This spacer holds the lower right of a 5.8 kg towel rail off the wall and hides the supply lead. Distances are from the front of the wall's cover plate, on which it ends.

- The upright's back is at 78.1 mm. The upright is 38 mm wide and should hide this part from the front.
- At that end it fits over a key 20.6 mm wide, whose lower edge is 10.3 mm below the axis. A cord bushing, 15 mm wide and up to 10.1 mm above the axis, also lies inside.
- A lug of the key's outline, 3.42 mm thick, is welded into the bore just behind the key. An M4 screw through it into the key holds the spacer to the upright.
- At the plate it slides over a fixed collar, 19 mm across, axis 1 mm lower. The collar has a waist 15 mm across; from 10 to 12 mm a 45° flank rises from it to full size.
- It must draw itself tight to the plate by that flank, and release with a hand key from above.
- Carries 130 N downward.
- Damp air.
- 10,000 a year.

A hollow, keyed spacer is a length of square tube. The key asks for a bore of about 21 mm, and that also clears the bushing. I use 25 mm tube with a 2 mm wall, well inside the upright's 38 mm. It is stainless 304 for the damp, sawn to 78.1 mm.

To pull it to the plate I use an M5 set screw with a 45° point, from above. Its hole is tapped 10 mm from the plate end. As the screw goes down, its point meets the flank beyond the waist and pushes the spacer toward the plate. Backing it out frees this corner of the rail. Only the top wall is tapped; 2 mm gives two and a half turns.

The load acts between the screw and the upright, 68.1 mm apart: 130 x 68.1 = 8.9 N m. The tube's section modulus is about 1,300 mm³, so the stress is only 7 MPa.

The part in OpenSCAD (millimetres):

```openscad
// Wiring standoff. y = 0 is at the upright's back, and the cover plate's front is at y = 78.1; z points up.

$fn = 96;

DEPTH = 105;
UPRIGHT_D = 25;
STANDOFF = 25;
STANDOFF_R = 2;
STANDOFF_WALL = 2;
SET_SCREW = 5;
SET_BACK = 10;
STANDOFF_L = DEPTH - UPRIGHT_D;
PLATE_T = 1.9;
WIRING_STANDOFF_L = STANDOFF_L - PLATE_T;

module tube(w, h, wall, r, length) {
    rotate([-90, 0, 0])
        linear_extrude(length)
            difference() {
                offset(r) offset(delta = -r) square([w, h], center = true);
                square([w - 2 * wall, h - 2 * wall], center = true);
            }
}

module set_screw(length) {
    translate([0, length - SET_BACK, 0])
        cylinder(d = SET_SCREW, h = STANDOFF);
}

module standoff(length) {
    difference() {
        tube(STANDOFF, STANDOFF, STANDOFF_WALL, STANDOFF_R, length);
        set_screw(length);
    }
}

standoff(WIRING_STANDOFF_L);
```
